- Takes the outlet of a drone's lift-out spray tank, opens its valve and splits the liquid to two pumps, 5 L/min each.
- Datum: the outlet's axis on the top face of the lower frame plate; y sideways, z up.
- Plate: 2.5 mm thick, with a slot of 14 × 28 mm (long in y) and 4.5 mm holes at y = ±26.
- Tank spout: 29.5 mm diameter, its end at z = 25. An O-ring of 2 mm cord sits at z = 33 in a groove with a 26.9 mm root.
- Valve in the spout: an 11 mm bore; its spring-loaded poppet closes at z = 28 and must be lifted 6 mm.
- Two hoses of 8 mm bore leave below the plate, each held by an ear clamp 5 mm wide.
- The tank's underside is at z = 61.5. It stands on feet on the upper frame plate, so no weight comes here.
- Pesticides and liquid fertiliser. 4,000 a year.

The liquid stands in the well and runs through the barbs, so I choose PP-GF30, which crop chemicals hardly attack and which keeps the bore's size. One moulding does all three jobs.

The well rises to z = 47 and its bore is about 30.0 mm where the O-ring runs. Against the 26.9 mm root that leaves 1.56 mm for a 2 mm cord, a 22% squeeze. The mouth opens to 31.8 mm so that a tank lowered by hand finds its way in.

A pin on the axis stands up to z = 34 and lifts the poppet its 6 mm. It is 5.6 mm thick at the foot, and a web across the bore props it up to z = 23, just under the spout.

Two barbs at y = ±7 pass down through the slot, with bores that narrow from 6 mm to 5.6 mm at the end. At 5 L/min the liquid moves at 2.9 to 3.4 m/s there. Outside they are smooth tapers, 8.6 to 8.3 mm, without a ridge, so the hoses must not go on without their clamps. A 3 mm flange, 35 × 64 mm, covers the slot and takes two M4 bolts.

The model, in build123d:

```python
"""Tank socket. The outlet's axis is x = y = 0; heights are the aircraft's, so the plate's top face, z = 0 in the brief, lies at z = 259."""

import math
from build123d import *

CUT = Mode.SUBTRACT
UP = (0, 0, 1)
SIDES = (1, -1)
CLEAR = {2: 2.4, 3: 3.4, 4: 4.5, 5: 5.5, 6: 6.6}  # clearance holes


def cos(degrees):
    return math.cos(math.radians(degrees))


def tan(degrees):
    return math.tan(math.radians(degrees))


def pairs(*points):
    """Each point, and its twin across the x axis."""
    return [(p[0], side * p[1], *p[2:]) for p in points for side in SIDES]


def oblong(x0, x1, y0, y1, r=0):
    return [(x1, y0, r), (x1, y1, r), (x0, y1, r), (x0, y0, r)]


ARM_Z = 286
BARB_D = 8.3
BARB_BORE = 6
FRAME_GAP, PLATE_T = 54, 2.5
FLOOR_Z = ARM_Z - FRAME_GAP / 2
BELLY_Z = FLOOR_Z - PLATE_T
SPOUT_D = 30
SPOUT_END = 284
VALVE_SEAT = 3
VALVE_LIFT = 6
VALVE_PIN = 5
WELL_WALL, WELL_TOP, WELL_BARB_Y, WELL_SCREW_Y = 2.4, 306, 7, 26


def path(points, radius=0, close=False):
    """Straights through the points, with an arc at each corner; radius is one figure, or one for each point."""
    points, count = [Vector(p) for p in points], len(points)
    radii, corners = radius if isinstance(radius, list) else [radius] * count, []
    for k, p in enumerate(points):
        if not radii[k] or not close and k in (0, count - 1):
            corners.append((p, None, p))
            continue
        a, b = (p - points[k - 1]).normalized(), (points[(k + 1) % count] - p).normalized()
        half = a.get_angle(b) / 2
        corners.append((p - a * radii[k] * tan(half), p + (b - a).normalized() * radii[k] * (1 / cos(half) - 1), p + b * radii[k] * tan(half)))
    edges = []
    for k, (start, mid, end) in enumerate(corners):
        if mid is not None:
            edges.append(Edge.make_three_point_arc(start, mid, end))
        if (close or k < count - 1) and (corners[(k + 1) % count][0] - end).length > 1e-6:
            edges.append(Edge.make_line(end, corners[(k + 1) % count][0]))
    return Wire(edges)


def outline(points, z=0, grow=0, on=Plane.XY):
    """A sketch from corners (x, y, radius), z above the plane, each side moved outward by grow."""
    if sum(p[0] * q[1] - q[0] * p[1] for p, q in zip(points, [*points[1:], points[0]])) < 0:
        points = points[::-1]
    flat, corners, radii = [Vector(p[0], p[1], z) for p in points], [], []
    for k, p in enumerate(flat):
        a, b = (p - flat[k - 1]).normalized(), (flat[(k + 1) % len(flat)] - p).normalized()
        corners.append(on.from_local_coords(p + (a + b).cross(Vector(UP)) * grow / (1 + a.dot(b))))
        radii.append(max(points[k][2] + math.copysign(1, a.cross(b).Z) * grow, 0.5) if points[k][2:] and points[k][2] else 0)
    return Face(path(corners, radii, close=True))


def drafted(points, z0, z1, draft=1, grow=0, on=Plane.XY):
    """The two sketches of a wall that narrows by its draft from z0 to z1."""
    return [outline(points, z0, grow, on), outline(points, z1, grow - abs(z1 - z0) * tan(draft), on)]


def section(points):
    """A half section (r, z) to revolve about z."""
    return outline(points, on=Plane.XZ)


def pegs(spots, d, z0, z1, draft=0.5, on=Plane.XY):
    """Round bosses or core pins, d across at z0."""
    def one(x, y):
        foot = Plane(on.from_local_coords((x, y, z0)), x_dir=on.x_dir, z_dir=on.z_dir * math.copysign(1, z1 - z0))
        return Solid.make_cone(d / 2, d / 2 - abs(z1 - z0) * tan(draft), abs(z1 - z0), foot) if draft else Solid.make_cylinder(d / 2, abs(z1 - z0), foot)
    return [one(*spot[:2]) for spot in spots]


CENTRE = [(0, 0)]
POPPET_Z = SPOUT_END + VALVE_SEAT + VALVE_LIFT
WELL_FLOOR = FLOOR_Z + 3
WELL_BARBS, WELL_BARB_END = pairs((0, WELL_BARB_Y)), BELLY_Z - 14

r = SPOUT_D / 2
with BuildPart() as socket:
    loft(drafted(oblong(-r - WELL_WALL - 0.2, r + WELL_WALL + 0.2, -WELL_SCREW_Y - 6, WELL_SCREW_Y + 6, 9), FLOOR_Z, WELL_FLOOR, 2))
    revolve(section([(r - 0.27, WELL_FLOOR), (r + WELL_WALL, WELL_FLOOR), (r + WELL_WALL - 0.4, WELL_TOP), (r + 0.9, WELL_TOP), (r + 0.1, WELL_TOP - 3)]))
    loft(drafted(oblong(-r - 0.5, r + 0.5, -1.2, 1.2), WELL_FLOOR, SPOUT_END - 2, 0.6))
    add(pegs(CENTRE, VALVE_PIN + 0.6, WELL_FLOOR, POPPET_Z, 0.55))
    add(pegs(WELL_BARBS, BARB_D + 0.3, FLOOR_Z, WELL_BARB_END, 0.6))
    add(pegs(WELL_BARBS, BARB_BORE, WELL_FLOOR, WELL_BARB_END, 0.6) + pegs(pairs((0, WELL_SCREW_Y)), CLEAR[4], FLOOR_Z, WELL_FLOOR, 0), mode=CUT)

result = socket.part
```
